A robot's drive wheel has a flat outer disc and a pneumatic tyre with inner tube, 360 mm across. Your part joins them and carries the tyre.

Distances are from the disc's inner face towards the robot. The disc has a lip 2 mm high with a 254 mm bore, whose end forms the outer tyre flange, 266 mm across. The tyre needs a 254 mm bead seat to ISO 5775, 40 mm between flanges, and a matching inner flange 6 mm high. The valve stem needs an 8.5 mm hole midway, at 22 mm. Twelve M4 screws come through the disc on a 224 mm circle and project 11 mm.

The wheel carries 1,230 N at rest, more over kerbs, and transmits up to 120 N m. It runs outdoors. Four are needed a year.

With one flange on the disc and one here, the tyre slides on sideways and is trapped when the disc is screwed up. No bead has to be levered over an edge. But the twelve screws then also hold the two flanges together against the tyre's pressure, and loosening them with the tyre inflated can throw the disc off. A mechanic at the screws sees only the disc, which as drawn carries no warning of this. So I ask its designer to engrave the outer face, before the wheel is used, with "Let the air out before loosening", in letters 6 mm high, three times round the 15 mm band outside the screw heads. Engraving can't peel off outdoors as a label can.

I turn the part from 6061 aluminium tube in two set-ups, which suits four a year and keeps seat and flange true to each other. The seat is 253.95 mm across, so its end also enters the disc's lip and centres the two. Its wall is about 4 mm. The inner flange is 266 mm across and 5 mm wide, and starts 42 mm from the disc.

At the disc end the wall turns inwards to a 208 mm bore. This ring is 12 mm thick, so the M4 screws get their full 11 mm of thread in aluminium. At 120 N m the twelve screws share 1,070 N on their circle, about 90 N each, which friction under the heads can carry. The valve hole is drilled midway between the flanges.

CAD program (OpenSCAD, mm):

```openscad
// Rim. It turns about z, which points away from the robot. The disc's inner face lies at z = 331, so a distance from that face is 331 - z.

$fn = 96;
eps = 0.01;

DISC_BACK = 331;
DISC_D = 266;
BEAD_D = 254;
BEAD_IN = 289;

RIM_FRONT = 284;
RIM_BORE = 246;
FLANGE_BORE = 208;
FLANGE_IN = 319;

SCREWS = 12;
SCREW_CIRCLE = 224;
SCREW_D = 4;

VALVE_D = 8.5;
VALVE_DEPTH = 8;
VALVE_Z = 309;

edge = 0.5;

// A lathe profile as (radius, z), its square outside corners chamfered.
module rim_profile() {
    bore = RIM_BORE / 2;
    lip = DISC_D / 2;
    seat = (BEAD_D - 0.05) / 2;
    flange = FLANGE_BORE / 2;

    polygon([
        [bore, RIM_FRONT + edge], [bore + edge, RIM_FRONT],
        [lip - edge, RIM_FRONT], [lip, RIM_FRONT + edge],
        [lip, BEAD_IN - edge], [lip - edge, BEAD_IN],
        [seat, BEAD_IN],
        [seat, DISC_BACK - edge], [seat - edge, DISC_BACK],
        [flange + edge, DISC_BACK], [flange, DISC_BACK - edge],
        [flange, FLANGE_IN + edge], [flange + edge, FLANGE_IN],
        [bore, FLANGE_IN]
    ]);
}

module screw_holes() {
    for (k = [0 : SCREWS - 1])
        rotate(360 * k / SCREWS)
            translate([SCREW_CIRCLE / 2, 0, FLANGE_IN - eps])
                cylinder(d = SCREW_D, h = DISC_BACK - FLANGE_IN + 2 * eps);
}

module valve_hole() {
    translate([0, BEAD_D / 2, VALVE_Z])
        rotate([90, 0, 0])
            cylinder(d = VALVE_D, h = VALVE_DEPTH);
}

difference() {
    rotate_extrude($fn = 360) rim_profile();
    screw_holes();
    valve_hole();
}
```
